A toy elephant wears a turquoise saddle that glows from two lamps beneath it. Design the saddle. Heights z are from the floor, y runs ahead from the rear hip.

1. It lies on the elephant's rounded back: crest z = 87.3 at y = 25, about 42 mm to each side at z = 62.
2. Two openings in the back, each 23.6 mm wide and centred, take its fixings: y = 1.5 to 4.6 and y = 25.4 to 28.5.
3. A catch stands 0.85 mm into each opening, from y = 1.5 facing ahead and from y = 28.5 facing back. Its underside is square at z = 79, its top ramped. Below, there is room down to z = 75.
4. The lamps, 5 mm thick, stand at y = 15 and 22 and reach z = 93.
5. The head begins at y = 39.
6. A child may press with 110 N or pull up with 70 N. It is fitted once and never removed.
7. 100,000 a year.

The saddle must glow, snap on in one push and then stay. Translucent ABS does this: it passes light and is springy enough for hooks. It is moulded with an upward draw, and a slide from the front and one from the back cut the notches in the hooks.

Three steps rise 2.2, 5.2 and 7.8 mm over the back, with 1.5 mm walls. The highest step makes room for the lamps. The front and rear edges reach down to 0.15 mm from the back, so a press goes into the body there.

Four tabs, 8 mm wide, hook under the catches by 0.55 mm. Going on, each bends that far over about 15 mm of length, a strain near 0.7 per cent. The hooks are square, since nobody has to take the saddle off.

Behind each notch 1.2 mm is left. A pull at the rear edge tips the saddle about its front edge, so the two rear hooks share 70 × 48.5/36 = 94 N. Each takes 47 N: 5 MPa of tension and 26 MPa of bending, which ABS bears.

A pull at a side edge, 44 mm out, is harder on them. It rolls the saddle over the back's far shoulder, some 30 mm out, so the two near hooks, 7.5 mm out, share 70 × 74/37.5 = 138 N. Each takes 69 N: 7 MPa of tension and 39 MPa of bending. At 46 MPa the skin of the neck is about to yield, but ABS stands some 65 MPa in bending, so the hooks hold.

The model, in CadQuery:

```python
"""Saddle."""

import math
import cadquery as cq

DRAFT = 0.7  # degrees on ribs, bosses and cores
BODY_OUTLINE = [(-41.5, 56), (-39, 42), (-32, 31.5), (-22, 25), (-8, 21), (15, 19.2), (40, 19), (62, 19.3), (76, 20.8), (86.5, 27), (92.5, 39), (93.5, 54),
                (88.5, 68.5), (74, 80), (51, 85.5), (25, 87.3), (0, 86.2), (-14, 84), (-28, 78.5), (-37.5, 69)]
BODY = dict(outline=BODY_OUTLINE, centre=(20, 54), depth=42.8, full=(2.45, 2.2))
SADDLE_STEPS = [(2.2, 48, -10.5, 38, 22, 1.4), (5.2, 39, -6, 34.5, 15, 2.4), (7.8, 27.7, -1.5, 31, 8, 2.2)]
SADDLE_HEM, SADDLE_PLAN_Z, SADDLE_GAP, SADDLE_WALL, SADDLE_DRAFT = 62.5, 99.3, 0.15, 1.5, 1
PIP_Y, PIP_D, PIP_TOP = 27, 2.2, 97.8
TABS = [(1.5, 1), (28.5, -1)]  # y of each pair's ledge, and the way it bends
TAB_X, TAB_W, TAB_T, TAB_GAP, TAB_END, TAB_NECK_TOP = 3.5, 8, 1.95, 0.3, 76.2, 83.3
CATCH_Z = 79
CATCH = 0.85
CATCH_PLAY = 0.2
CATCH_LAND = 0.7
CATCH_RAMP = 28
SIDE = cq.Location(cq.Plane.named("YZ"))


def rim(outline, grow=0, count=56):
    """Evenly spaced points on the smooth curve through an outline, moved outward by grow."""
    curve = cq.Edge.makeSpline([cq.Vector(*p) for p in outline], periodic=True)
    return [curve.positionAt(k / count) + curve.tangentAt(k / count).cross(cq.Vector(0, 0, grow)) for k in range(count)]


def ring(points):
    return cq.Wire.assembleEdges([cq.Edge.makeSpline(points, periodic=True, parameters=list(range(len(points) + 1)))])


def dome(outline, centre, depth, full, grow=0):
    """A cushion lofted over an outline, depth high over its centre and as deep under it.
    full: 2 is round, 4 nearly square, along X and along Y."""
    points, sections = rim(outline, grow), []
    for k in range(-11, 12):
        angle = math.radians(87 * k / 11)
        rise = math.sin(angle) / (math.cos(angle) ** full[1] + abs(math.sin(angle)) ** full[1]) ** (1 / full[1])
        fx, fy = ((1 - abs(rise) ** n) ** (1 / n) for n in full)
        height = rise * (grow + depth)
        sections.append(ring([cq.Vector(centre[0] + (p.x - centre[0]) * fx, centre[1] + (p.y - centre[1]) * fy, height) for p in points]))
    return cq.Solid.makeLoft(sections)


def slope(run, draft=DRAFT):
    return abs(run) * math.tan(math.radians(draft))


def post(x, y, d, tip, root, draft=DRAFT):
    """A round boss or core along Z, d across at its tip and drafted toward its root."""
    return cq.Solid.makeCone(d / 2, d / 2 + slope(root - tip, draft), abs(root - tip), cq.Vector(x, y, tip), cq.Vector(0, 0, root - tip))


def rib(x, y, width, thick, tip, root):
    """A rib or core along Z, centred on x and y, of these sizes at its tip and drafted toward its root."""
    grow = 2 * slope(root - tip)
    return (
        cq.Workplane("XY", origin=(x, y, tip))
        .rect(width, thick)
        .workplane(offset=root - tip)
        .rect(width + grow, thick + grow)
        .loft(ruled=True)
    )


def body_skin(grow=0):
    return dome(**BODY, grow=grow).moved(SIDE)


def saddle_step(height, half_width, rear, front, corner, edge, inset=0):
    """One step of the saddle: the body's skin, raised, within a rounded plan."""
    plan = cq.Sketch().rect(2 * (half_width - inset), front - rear - 2 * inset).vertices().fillet(corner - inset)
    step = (
        cq.Workplane("XY", origin=(0, (rear + front) / 2, SADDLE_PLAN_Z))
        .placeSketch(plan)
        .extrude(SADDLE_HEM - 3 - SADDLE_PLAN_Z, taper=-SADDLE_DRAFT)
        .intersect(cq.Workplane(obj=body_skin(height - inset)))
    )
    if not inset:
        step = step.faces(">Z").edges().filter(lambda e: e.BoundingBox().zmax > SADDLE_HEM).fillet(edge)
    return step


def under_hem(size=400):
    return cq.Workplane("XY", origin=(0, 0, SADDLE_HEM)).rect(size, size).extrude(-size / 8)


def saddle_outside():
    outside = saddle_step(*SADDLE_STEPS[0])
    for step in SADDLE_STEPS[1:]:
        outside = outside.union(saddle_step(*step))
    outside = outside.union(cq.Workplane(obj=post(0, PIP_Y, PIP_D, PIP_TOP, PIP_TOP - 5, 2)))
    return outside.edges(">Z").fillet(PIP_D * 0.4)


def across_tabs(y, way, corners):
    half = TAB_X + TAB_W + 0.5
    return cq.Workplane("YZ").polyline([(y + way * u, z) for u, z in corners]).close().extrude(half, both=True)


def saddle_catch(y, way):
    """The notch across a pair of tabs, carried out from under the saddle. Its floor is square: the saddle goes on once, and each hook bears over 70 N."""
    deep, floor = CATCH + CATCH_PLAY, CATCH_Z - CATCH_PLAY
    return across_tabs(y, way, [(-60, floor), (deep, floor), (deep, TAB_NECK_TOP - deep), (0, TAB_NECK_TOP), (-60, TAB_NECK_TOP)])


def saddle_hollow():
    ramp = CATCH_Z - CATCH_PLAY - CATCH_LAND
    room = cq.Workplane(obj=body_skin(SADDLE_GAP))
    for step in SADDLE_STEPS:
        room = room.union(saddle_step(*step, SADDLE_WALL))
    room = room.union(under_hem(420))
    for y, way in TABS:
        lead_in = across_tabs(y, way, [(TAB_GAP - slope(1, CATCH_RAMP), ramp + 1), (TAB_GAP + slope(3, CATCH_RAMP), ramp - 3), (-1, ramp - 3)])
        catch = saddle_catch(y, way)
        for s in (1, -1):
            tab = rib(s * (TAB_X + TAB_W / 2), y + way * (TAB_GAP + TAB_T / 2), TAB_W, TAB_T, TAB_END, PIP_TOP)
            room = room.cut(tab.cut(lead_in).cut(catch))
    return room


result = saddle_outside().cut(saddle_hollow())
```
